- Lower plate of a six-armed drone's hub. Datum: hub centre, x right, y back.
- Six root blocks stand on it at radius 82 mm, every 60° from +x. M3 fixings from each block's centre (radial, tangential): screws from below at (±14, −13.5); bolts at (±14, 13.5) and (−14, 0), tightened from above with one tool.
- Each arm brings 358 N in the plate's plane.
- Legs underneath: M4 at (±78, ±29) and (±78, ±47).
- Eight dampers with 5 mm necks for 2 mm sheet: (±14, −38), (±32, −24), (±32, 16), (±14, 30).
- Moving camera struts, 8 mm wide, pass at x ±46, y 2 to 34.
- Shell recess: radius 102.3; M3-size screws at radius 96, at 77°, 103°, 257°, 283°.
- Passages: 8 mm button (0, −90); 12 mm grommet hole (−52, −31); aerial leads (±78, 36), (78, −36); camera leads near the centre.
- Outdoors; 30 a year.

Everything here is a hole in a flat disc, so the plate is laser-cut from 2 mm 6061-T6 and anodised. The thickness also suits the damper necks.

The 358 N from an arm spreads over five fixings. That is about 72 N each, or 12 MPa on 3 x 2 mm of metal, so thicker sheet would only add mass.

The bolts worked from above get 4.2 mm holes for clinched nuts, drilled in a jig. The other M3 holes are 3.4 mm and the leg holes 4.5 mm.

The camera struts pass through 13 x 37 mm openings, which leave 2.5 mm all round for the dampers to work. A 61 x 26 mm window in the middle passes the camera leads and cooling air. Each root block stands over a 17 x 26 mm window that stays inside its bolt pattern. The disc's radius of 102 mm leaves 0.3 mm to the shell.

The part in FreeCAD (millimetres):

```python
"""Bottom plate."""

import math
import FreeCAD as App
import Part
from FreeCAD import Vector

CLEAR = {2.5: 2.9, 3: 3.4, 4: 4.5}  # clearance holes
CLINCH_D = 4.2
ROTORS = 6
SHELL_BOSS_R = 96
SHELL_BOSS_AZIMUTHS = (77, 103, 257, 283)
PLATE_R = 102
PLATE_T = 2
CLAMP_MID = 82
CLAMP_STEP = 14
CLAMP_BOLTS = 27
BUTTON_AT, BUTTON_D = (0, -90), 8
RELEASE_WAY = (-52, -31)
RELEASE_HOLE = 12
LEG_X = 78
LEG_BOLTS_Y = (29, 47)
WHIP_Y = 36.5
COAX_HOLE = 6
TILT_Y = -30
GM_H = 18
YOKE_AXIS = 43
ROLL_Y = TILT_Y + YOKE_AXIS
HANGER_T = 3
STRUT_W = 8
STRUT_TOP_X = 46
TAB_L = 32
HANGER_Y = ROLL_Y + GM_H + HANGER_T
DAMPERS = [(s * x, y) for s in (1, -1) for x, y in ((14, -38), (32, -24), (32, 16), (14, 30))]
DAMPER_NECK = 5
WAY_IN, WAY_D = (24, -4), 9  # gimbal leads through the bottom plate


def polar(r, angle):
    return (r * math.cos(math.radians(angle)), r * math.sin(math.radians(angle)))


def hole(spot, d):
    return Part.makeCylinder(d / 2, PLATE_T + 2, Vector(*spot) + Vector(0, 0, -1))


def window(spot, width, length, radius):
    box = Part.makeBox(width, length, PLATE_T + 2, Vector(-width / 2, -length / 2, -1))
    corners = [e for e in box.Edges if e.BoundBox.ZLength > PLATE_T]
    return box.makeFillet(radius, corners).translated(Vector(*spot))


TURNS = [App.Rotation(Vector(0, 0, 1), 360 * k / ROTORS) for k in range(ROTORS)]
ROOT_SOLID = [(a * CLAMP_STEP, -CLAMP_BOLTS / 2) for a in (-1, 1)]  # screws from below, in clearance holes
ROOT_THROUGH = [*[(a * CLAMP_STEP, CLAMP_BOLTS / 2) for a in (-1, 1)], (-CLAMP_STEP, 0)]  # bolts from above, into clinched nuts
ROOT_SCREWS, ROOT_BOLTS = ([turn.multVec(Vector(CLAMP_MID + x, y, 0)) for turn in TURNS for x, y in spots] for spots in (ROOT_SOLID, ROOT_THROUGH))
COAX_HOLES = [(a * LEG_X, b * (WHIP_Y - 0.5)) for a, b in ((1, 1), (-1, 1), (1, -1))]
LEG_HOLES = [(a * LEG_X, b * y) for b in (1, -1) for a in (1, -1) for y in LEG_BOLTS_Y]
SHELL_HOLES = [polar(SHELL_BOSS_R, a) for a in SHELL_BOSS_AZIMUTHS]

cuts = []
for spots, d in ((ROOT_BOLTS, CLINCH_D), (LEG_HOLES, CLEAR[4]), (ROOT_SCREWS + SHELL_HOLES, CLEAR[3]), (DAMPERS, DAMPER_NECK), (COAX_HOLES, COAX_HOLE),
                 ([BUTTON_AT], BUTTON_D + 0.2), ([RELEASE_WAY], RELEASE_HOLE)):
    cuts += [hole(spot, d) for spot in spots]
for s in (1, -1):
    cuts.append(window((s * STRUT_TOP_X, HANGER_Y - TAB_L / 2), STRUT_W + 5, TAB_L + 5, 3))  # the camera's struts
cuts.append(window((0, WAY_IN[1]), 2 * WAY_IN[0] + WAY_D + 4, 26, 8))  # gimbal leads and cooling air
for turn in TURNS:
    cuts.append(window((CLAMP_MID, 0), 17, 26, 5).transformed(App.Placement(Vector(), turn).toMatrix()))
for spot in ((0, -64), (0, 54)):
    cuts.append(window(spot, 18, 24, 6))

plate = Part.makeCylinder(PLATE_R, PLATE_T).cut(cuts)

result = plate
Part.show(result)
```
